Staff reach a robot's litter boxes and brushes through an opening low on each side. Design the cover for it: 3,000 a year, two per robot.

Datum: outer face of the steel flange behind the opening (y outward), middle of the opening (x), floor (z), in mm.

- The opening ends at x 109.5 toward the rear and at z 123.5 above, with a 7 mm corner radius.
- The surrounding skin stands at y 15 at z 45, and y 14.1 at z 123.
- At the other end the bumper's side, outer face 4.5 mm inside the skin, reaches to x −107 low down and x −101 at the top. In a knock it slides 12 mm further behind the cover.
- Flat steel is available at y 0 above z 107, for |x| from 64 to 86.
- The cover comes off by hand, without tools, many times a week.
- Wet floors, detergent and kicks.
- On the other side of the robot, front and rear change places.

Because front and rear swap from side to side, a cover that is symmetrical about its middle fits both when turned half round. One mould then makes all 3,000.

It is a 3 mm PC-ABS plate, 217 mm long and about 78 mm high, which follows the skin's slight lean. It leaves about 1 mm round the fixed edges.

Two bosses at x ±76 reach back to the steel. Each has a 10.1 mm pocket, 3 mm deep, for a glued 10 × 3 magnet, so the cover pulls off without a catch that could break. Behind the pocket the boss is cored to 10 mm, which avoids a solid lump under the visible face, and three ribs inside, about 1 mm thick, are the magnet's ledge. The boss is 13 mm wide, so the ring that is left is 1.8 mm thick at its root. A plain ledge, in a boss 14.4 mm wide and cored to 8.4 mm, would leave a ring of 3.3 mm, more than the plate, which can leave a sink mark.

A lip stiffens the lower edge, where feet hit it. It stops at x ±92.5, since the bumper's side comes to about x −95 at full travel. Edges, lip and bosses have 1 degree of draft.

On its magnets alone the cover doesn't withstand kicks. They hold with about 20 N each at best, and a push on the lower edge tips the cover inward about the foot of the bosses, 6.5 mm below the magnets' middle and 60 mm above the push: 2 × 20 × 6.5 / 60 is only about 4 N. So both ends need something fixed behind them, which the neighbouring pieces must provide. At the rear, the designer of the fixed skin is asked for a 3 mm thick ledge from x 104 to the edge of the opening and from z 50 to 100, 0.5 mm behind the plate; a 1.8 mm thick web behind the skin's edge joins it to the skin. Alone it isn't enough: a push on the middle of the lower edge would tip the cover about a line from the ledge's foot to the front boss, which passes 38 mm above the push and 7 and 54 mm below the magnets, at 20 × (7 + 54) / 38, or about 32 N. At the front the bumper's side already lies 1.5 mm behind the plate, but it gives, so the chassis's designer is asked for a stop behind that side, from x −115 to −104 and from z 50 to 100, 5 mm clear of it so that the bumper can still move in a knock. The stop's foot hangs about 75 mm below the flange's edge, where a flat strip of 3 mm mild steel, 11 mm wide, would yield at 235 × (11 × 3² / 6) / 75, or about 50 N; so its front edge should be bent inward by 15 mm. The cover's front end can then go in by 6.5 mm before it is held, so kicks on the middle and near that end must be tried on a prototype.

The model, in CadQuery, is of the cover alone; the ledge, its web and the stop belong to the skin and the chassis:

```python
"""Hatch. As on the right side; turned half round, it fits the left.
Here y counts from the robot's middle: the brief's datum, the flange's outer face, lies at y 255."""

import math
import cadquery as cq

WALL = 3
CLEARANCE = 45
BELT_Z = 175
SKIRT_Y = 270
SKIRT_TOP_Y = 268.5
HATCH_L = 218
HATCH_Z = 123
MAGNET_DX, MAGNET_Z = 76, 114
BUMP_LAP = 2
BUMP_TRAVEL = 12
FLANGE_Y = 255
DRAFT = 1
CORNER_R = 6.5


def skirt_y(z):
    return SKIRT_Y + (SKIRT_TOP_Y - SKIRT_Y) * (z - CLEARANCE) / (BELT_Z - CLEARANCE)


def inward(y):
    """A workplane at y that faces the robot's middle; its axes are x and z."""
    return cq.Workplane("XZ", origin=(0, y, 0))


half = HATCH_L / 2 - 0.5
top = HATCH_Z - 0.3
section = [(skirt_y(z), z) for z in (CLEARANCE, HATCH_Z)] + [(skirt_y(z) - WALL, z) for z in (HATCH_Z, CLEARANCE + 0.1)]
lip = half - BUMP_LAP - BUMP_TRAVEL - 2
magnets = [(-MAGNET_DX, MAGNET_Z), (MAGNET_DX, MAGNET_Z)]

# three ribs part each boss's core, and are the magnet's ledge
rib = inward(SKIRT_Y - 3).center(0, 2.85).rect(1.2, 6.3).extrude(SKIRT_Y - 3 - (FLANGE_Y + 2), taper=DRAFT)
cells = (
    cq.Workplane("ZX", origin=(0, FLANGE_Y + 3, 0))
    .circle(5)
    .extrude(SKIRT_Y - 3.8 - (FLANGE_Y + 3), taper=DRAFT)
)
for a in (0, 120, 240):
    cells = cells.cut(rib.rotate((0, 0, 0), (0, 1, 0), a))

outline = (
    inward(SKIRT_Y + 1)
    .moveTo(-half, 40)
    .lineTo(half, 40)
    .lineTo(half, top - CORNER_R)
    .tangentArcPoint((half - CORNER_R, top), relative=False)
    .lineTo(-half + CORNER_R, top)
    .tangentArcPoint((-half, top - CORNER_R), relative=False)
    .close()
    .extrude(17, taper=DRAFT)
)
ledge = (
    inward(SKIRT_Y - 2)
    .center(0, CLEARANCE + 1.6)
    .rect(2 * lip, 2.4)
    .extrude(13, taper=DRAFT)
)
boss_h = SKIRT_Y - 2.5 - FLANGE_Y
bosses = (
    inward(SKIRT_Y - 2.5)
    .pushPoints(magnets)
    .circle(13 / 2 + boss_h * math.tan(math.radians(DRAFT)))
    .extrude(boss_h, taper=DRAFT)
)
pockets = inward(FLANGE_Y + 3).pushPoints(magnets).circle(10.1 / 2).extrude(3)

result = (
    cq.Workplane("YZ")
    .polyline(section)
    .close()
    .extrude(half + 1, both=True)
    .intersect(outline)
    .union(ledge)
    .union(bosses)
    .cut(pockets)
)
for x, z in magnets:
    result = result.cut(cells.translate((x, 0, z)))
```
